- Lets a hydraulic jack tip forward for shipping, then stand up again at the customer's.
- Datum: the axis of the jack's round reservoir, 65 mm in outside diameter with a 2.5 mm steel wall. The hinge axis lies across it, 43 mm in front.
- A shaft of 15.9 mm passes through this part and into a lug on each side. The lugs' inner faces are 51 mm apart.
- Load: the jack's own weight, under 200 N, while it is tipped by hand. In use the jack stands on its base and this part carries nothing.
- It must stay fixed to the reservoir without piercing its wall.
- Quantity: 1,500 a year.

With so little load, the shape follows from the gap to the reservoir. The hinge axis is 43 − 32.5 = 10.5 mm from the reservoir's surface. A tube 28 mm in outside diameter overlaps that surface by 3.5 mm, so I mill a saddle of 32.5 mm radius across its back. It then beds on the round wall and can be welded along its edges, with no bracket between.

At the deepest point of the saddle, 10.5 − 8 = 2.5 mm of metal is left over the bore, the same as the wall it is welded to.

The piece is turned from S235, which welds easily, then drilled and reamed to 16 mm for the shaft. Its length of 50 mm leaves 0.5 mm at each lug. The outer edges have 0.5 mm chamfers.

The model, in CadQuery:

```python
"""Hinge tube.

The origin is the middle of the hinge axis, which runs along z. x points to the jack's front and y up;
the reservoir's axis is parallel to y, at x = -43.
"""

import cadquery as cq

TANK_D = 65
HINGE_X = 43
HINGE_D = 16
HINGE_OD = 28
HINGE_L = 50

tank = (
    cq.Workplane("XZ")
    .center(-HINGE_X, 0)
    .circle(TANK_D / 2)
    .extrude(HINGE_OD / 2, both=True)
)

result = (
    cq.Workplane("XY", origin=(0, 0, -HINGE_L / 2))
    .circle(HINGE_OD / 2)
    .extrude(HINGE_L)
    .edges("%CIRCLE")
    .chamfer(0.5)
    .faces(">Z")
    .workplane(origin=(0, 0, 0))
    .hole(HINGE_D)
    .cut(tank)
)
```
